- Supports one side of a tilting wrist that carries a patient, and lets two cables, 7 and 6 mm thick, pass along its axis while the joint swings 95°.
- Datum: outer face of a cast cheek, on the joint's axis. The cheek is 25 mm thick, with a 112 mm bore and six M8 threads on a 136 mm circle.
- A ball bearing, 70 x 110 x 20 mm, lies from 31 to 51 mm inside the datum. Its inner race needs a shoulder 80 mm across.
- The bearing must come out through the cheek together with this part.
- A pin stands 2 mm out of the cheek and comes within 82 mm of the axis. A cover leaves 27 mm of height.
- Radial load on the bearing: up to 15 kN.
- 20 a year.

One turned piece joins cheek and bearing: a flange outside, a spigot in the bore and a journal inside. Spigot and journal are turned in one chucking, so they share an axis. The journal is then ground to 70.02 mm for a press fit. A grinding wheel can't reach into a sharp corner between journal and shoulder, and what it left there would hold the inner race off. An undercut, 2.5 mm wide and 0.3 mm deep, lets the wheel run out, so that the race sits against the shoulder.

The bearing sets the size, not the stress. At the journal's shoulder the load acts 10 mm away: 150 N m on the 69.4 mm left in the undercut, with a 50 mm bore, gives about 6 MPa. C45 is ample and grinds well.

The 50 mm bore leaves the cables room to move, and both ends flare to spare them a square edge. A plain 45° cone would still have two sharp corners on which moving cables can chafe, so all four corners are rounded to 3 mm. The 156 mm flange stays 4 mm inside the pin. It is 8 mm thick and takes six M8 screws. The spigot has 0.06 mm of play a side, and the 110 mm bearing follows it out through the 112 mm bore.

CAD program (build123d, mm):

```python
"""Pitch trunnion."""

import math
from collections import namedtuple
from build123d import *

FIT, PRESS, LEAD = 0.02, 0.01, 1        # play and interference a side, lead-in chamfer
SEAT_FIT = 0.06
UNDERCUT = (2.5, 0.3, 0.6)      # width, depth and corner radius, where a ground journal meets its shoulder
CABLE_EDGE = 3                  # radius on the corners that moving cables touch
Thread = namedtuple("Thread", "pitch clear head counterbore key")
METRIC = {3: Thread(0.5, 3.4, 5.5, 6.5, 2.5), 4: Thread(0.7, 4.5, 7, 8, 3), 5: Thread(0.8, 5.5, 8.5, 10, 4), 6: Thread(1, 6.6, 10, 11, 5),
          8: Thread(1.25, 9, 13, 15, 6), 10: Thread(1.5, 11, 16, 18, 8), 12: Thread(1.75, 13.5, 18, 20, 10), 16: Thread(2, 17.5, 24, 26, 14),
          20: Thread(2.5, 22, 30, 33, 17)}
SUNK_HEAD, DRILL_POINT, RUN_OUT = 2.24, 140, 2      # ISO 10642 head in diameters; drilled pitches under a thread
Holes = namedtuple("Holes", "plane points kind size depth sink sink_d fine", defaults=(0, 0, 0))


def ring(radius, count, start=0, pitch=None):
    turns = [math.radians(start + k * (pitch or 360 / count)) for k in range(count)]
    return [(radius * math.cos(a), radius * math.sin(a)) for a in turns]


def up(z):
    return Plane.XY.offset(z)


PITCH_BEARING = (70, 110, 20)
CORED_GAP = 5
HEAD_LEFT = 104
PITCH_FACE = 132
FORK_WALL = 25
FORK_IN = {-1: PITCH_FACE + CORED_GAP, 1: HEAD_LEFT + 6}
FORK_OUT = {s: y + FORK_WALL for s, y in FORK_IN.items()}
PITCH_BORE_R = 78
TRUNNION_R = 56
TRUNNION_HOLES = Holes(up(8), ring(68, 6), "clear", 8, 8)


def lathe_section(points, axis=Axis.Z):
    """A closed (radius, height) outline, ready to revolve about Z or X; a third number rounds that corner."""
    corners = [Vector(p[:2] if axis == Axis.Z else p[1::-1]) for p in points]
    with BuildSketch(Plane.XZ) as section:
        with BuildLine():
            Polyline(*corners, close=True)
        make_face()
        for corner, (_, _, *radius) in zip(corners, points):
            if radius:
                fillet(section.vertices().sort_by_distance(corner)[0], *radius)
    return section.sketch


def turned(outside, inside=None):
    """The section between two profiles that both run upward."""
    return lathe_section(outside + (inside or [(0, outside[0][1]), (0, outside[-1][1])])[::-1])


def thread_pitch(holes):
    return holes.fine or METRIC[holes.size].pitch


def drill_size(holes):
    if holes.kind in ("tap", "nut"):
        return round(round((holes.size - thread_pitch(holes)) * 20) / 20, 2)
    return METRIC[holes.size].clear if holes.kind in ("clear", "sunk") else holes.size


def drill_depth(holes):
    """How deep the full diameter of a blind hole goes."""
    return holes.depth + (RUN_OUT * thread_pitch(holes) if holes.kind == "tap" else 0.5)


def hole_outline(holes):
    r, point = drill_size(holes) / 2, math.tan(math.radians(90 - DRILL_POINT / 2))
    if holes.kind == "tap":
        wall = [(holes.size / 2, 0), (holes.size / 2, holes.depth), (r, holes.depth), (r, drill_depth(holes)), (0, drill_depth(holes) + r * point)]
    elif holes.kind == "ream":
        wall = [(r, 0), (r, holes.depth), (r - 0.1, holes.depth), (r - 0.1, drill_depth(holes)), (0, drill_depth(holes) + (r - 0.1) * point)]
    else:
        r = holes.size / 2 if holes.kind == "nut" else r
        wall = [(r, 0)]
        if holes.kind == "sunk":
            wall = [(SUNK_HEAD * holes.size / 2, 0), (r, SUNK_HEAD * holes.size / 2 - r)]
        elif holes.sink:
            wide = (holes.sink_d or METRIC[holes.size].counterbore) / 2
            wall = [(wide, 0), (wide, holes.sink), (r, holes.sink)]
        wall += [(r, holes.depth + 0.02), (0, holes.depth + 0.02)]
    return [(0, 0.02), (wall[0][0], 0.02)] + [(x, -z) for x, z in wall]


def slot_outlines(holes):
    with BuildSketch(holes.plane) as slots:
        with Locations([Pos(x, y) * Rot(0, 0, math.degrees(math.atan2(y, x))) for x, y in holes.points]):
            SlotOverall(holes.size + 2, holes.size + 2 * FIT)
    return slots.sketch


def drill(*patterns):
    """Cuts hole patterns into the piece that is being built."""
    for holes in patterns:
        if holes.kind == "slot":
            extrude(slot_outlines(holes), -holes.depth, mode=Mode.SUBTRACT)
            continue
        tool = Solid.revolve(lathe_section(hole_outline(holes)).face(), 360, Axis.Z)
        add([tool.moved(holes.plane.location * Pos(*p)) for p in holes.points], mode=Mode.SUBTRACT)


def turned_piece(outside, inside=None, *holes):
    with BuildPart() as piece:
        revolve(turned(outside, inside))
        drill(*holes)
    return piece.part


def spigot(r, tip, root):
    return [(r - LEAD, tip), (r, tip + LEAD), (r, root)]


def journal(bearing, tip, root):
    """A bearing's seat, the undercut in which its grinding wheel runs out, and the shoulder for its inner ring."""
    r, shoulder, end = bearing[0] / 2 + PRESS, bearing[0] / 2 + 5, tip + bearing[2]
    wide, deep, corner = UNDERCUT
    return spigot(r, tip, end - wide) + [(r - deep, end - wide / 2), (r - deep, end, corner), (shoulder, end), (shoulder, root)]


PITCH_JOURNAL, PITCH_STEP = HEAD_LEFT - PITCH_BEARING[2] - FORK_OUT[1], -FORK_WALL
PITCH_TRUNNION = (journal(PITCH_BEARING, PITCH_JOURNAL, PITCH_STEP) + spigot(TRUNNION_R - SEAT_FIT, PITCH_STEP, 0) + [(PITCH_BORE_R, 0), (PITCH_BORE_R, 7), (PITCH_BORE_R - LEAD, 8)],
                  [(29, PITCH_JOURNAL, CABLE_EDGE), (25, PITCH_JOURNAL + 4, CABLE_EDGE), (25, 0, CABLE_EDGE), (33, 8, CABLE_EDGE)], TRUNNION_HOLES)

result = turned_piece(*PITCH_TRUNNION)
```
